The plastic cap on a robot's wrist joint and the metal housing below it are cut at different slants. Design the piece that fills the space between them and carries the cap's pressure to the seal.

Datum: z is the joint axis, x points to the housing's side opening.

- Cap: Ø90 at z = 0, narrowing 1° a side upward, 2.5 wall. Its lower edge crosses the axis at z = 33 and rises 21.5° toward +x. The inner half of that edge is rebated 1.5 high.
- Housing: its flat rim crosses the axis at z = 22.7 and rises 27° toward +x. A foam gasket 2 thick lies on it and seals when pressed to about 1.35.

Your part is bonded to the cap and comes off with it. It is in full view and gets knocked. IP54, 0 to 50 °C; 3,000 a year.

Between slants of 21.5° and 27° the space is a wedge, so the ring is about 14 mm high on the far side and 3.7 at the side opening. Its lower face stops 1.35 from the metal rim, which squeezes the foam by a third.

PC-ABS takes knocks and bonds well to a plastic cap. Injection moulding suits 3,000 a year, and the wedge costs nothing extra once it is in the tool.

Outside and inside both follow the cap's 1° taper. The ring lies flush, keeps an even 2.5 wall, and leaves cavity and core freely. The gate goes at the tall side, so the thin side fills last but is never starved by a thinner way in.

A lip 1.15 thick and 1.4 high enters the cap's rebate with 0.1 play. It centres the ring while the bond sets and hides the joint line from light and dust.

The part in CadQuery (millimetres):

```python
"""Small trim ring."""

import math
import cadquery as cq

FOAM_GAP = 1.35


class SMALL:  # J4, J5, J6
    d, top = 90, 60
    rim, trim = 22.7, 33


RIM_TILT = 27
TRIM_TILT = 21.5
CAP_DRAFT = 1
CAP_WALL = 2.5
CAP_LIP = 1.5


def turned(profile):
    """Revolves a profile of (diameter, z) about z."""
    corners = [(d / 2, z) for d, z in profile]
    return cq.Workplane("XZ").polyline(corners).close().revolve(360, (0, 0), (0, 1))


def slanted(height, tilt):
    t = math.radians(tilt)
    return cq.Workplane(
        cq.Plane(
            origin=(0, 0, height),
            xDir=(math.cos(t), 0, math.sin(t)),
            normal=(-math.sin(t), 0, math.cos(t)),
        )
    )


def cap_cone(s, inset=0):
    """The drafted barrel that cap and trim ring are cut from."""
    taper = 2 * math.tan(math.radians(CAP_DRAFT))
    return turned([
        (0, -5),
        (s.d - 2 * inset + 5 * taper, -5),
        (s.d - 2 * inset - (s.top - inset) * taper, s.top - inset),
        (0, s.top - inset),
    ])


def cap_lip(s, play=0):
    above = slanted(s.trim + CAP_LIP - play, TRIM_TILT).rect(2 * s.d, 2 * s.d).extrude(s.d)
    return cap_cone(s, CAP_WALL / 2 + play).cut(above)


s = SMALL

above_trim = slanted(s.trim, TRIM_TILT).rect(2 * s.d, 2 * s.d).extrude(s.d)
above_rim = slanted(s.rim, RIM_TILT).workplane(offset=FOAM_GAP).rect(2 * s.d, 2 * s.d).extrude(s.d)

result = (
    cap_cone(s)
    .cut(above_trim)
    .union(cap_lip(s, 0.1))
    .cut(cap_cone(s, CAP_WALL))
    .intersect(above_rim)
)
```
